A 250 mm posable figure has a plastic pelvis core with a plastic loop on each side, from which the legs hang. Two identical ties run across the pelvis and hold the loops on.

- The loops' inner faces stand 20.8 mm apart, and the tie sets that distance.
- An M2 × 6 screw comes through each loop on the tie's axis. Its head sits 2.1 mm outside the inner face.
- The tie passes through the core, which is 10.6 mm wide there. The core can take a bore of up to 3.4 mm; a wider one would meet the tip of a waist screw.
- The rest of the tie is in plain view when the armour is off, and must not tarnish or wear dull.
- When a hip joint slips at 0.15 N m, one tie is pulled with up to 25 N.
- Indoor use, handled with bare fingers.
- 300 a year.

The tie is a spacer and a tension rod in one, so I make it a plain round bar, 20.8 mm long, with a thread in each end. It shows and it is touched, so stainless steel 303 suits it: it stays bright without plating and cuts well on a lathe.

The diameter is 3.2 mm. Round an M2 thread that leaves a 0.6 mm wall, or 4.9 mm² of steel. The 25 N pull makes about 5 MPa there, so strength doesn't decide the size. The ring at each end also gives the loop a face to sit on.

Each screw enters 6 − 2.1 = 3.9 mm, and I thread 5 mm so that it can't bottom before the loop is tight. The 1.6 mm core hole runs right through, which gives both taps free run-out. Small chamfers of 0.2 mm take the edge off the ends.

The model, in FreeCAD:

```python
"""Pelvis tie."""

import FreeCAD as App
import Part
from FreeCAD import Vector

GAP = 0.2  # here the chamfer on the tie's ends
PELVIS_FACE = 14.2
LOOP_WALL = 3.8
TIE_D = 3.2
TIE_THREAD = 5


def rod(d, length, edge):
    pin = Part.makeCylinder(d / 2, length)
    rims = [e for e in pin.Edges if isinstance(e.Curve, Part.Circle)]
    return pin.makeChamfer(edge, rims)


TIE_L = 2 * (PELVIS_FACE - LOOP_WALL)

tie = rod(TIE_D, TIE_L, GAP)
for start in (0, TIE_L - TIE_THREAD):
    tie = tie.cut(Part.makeCylinder(2 / 2, TIE_THREAD, Vector(0, 0, start)))
tie = tie.cut(Part.makeCylinder(1.6 / 2, TIE_L))

result = tie
Part.show(result)
```
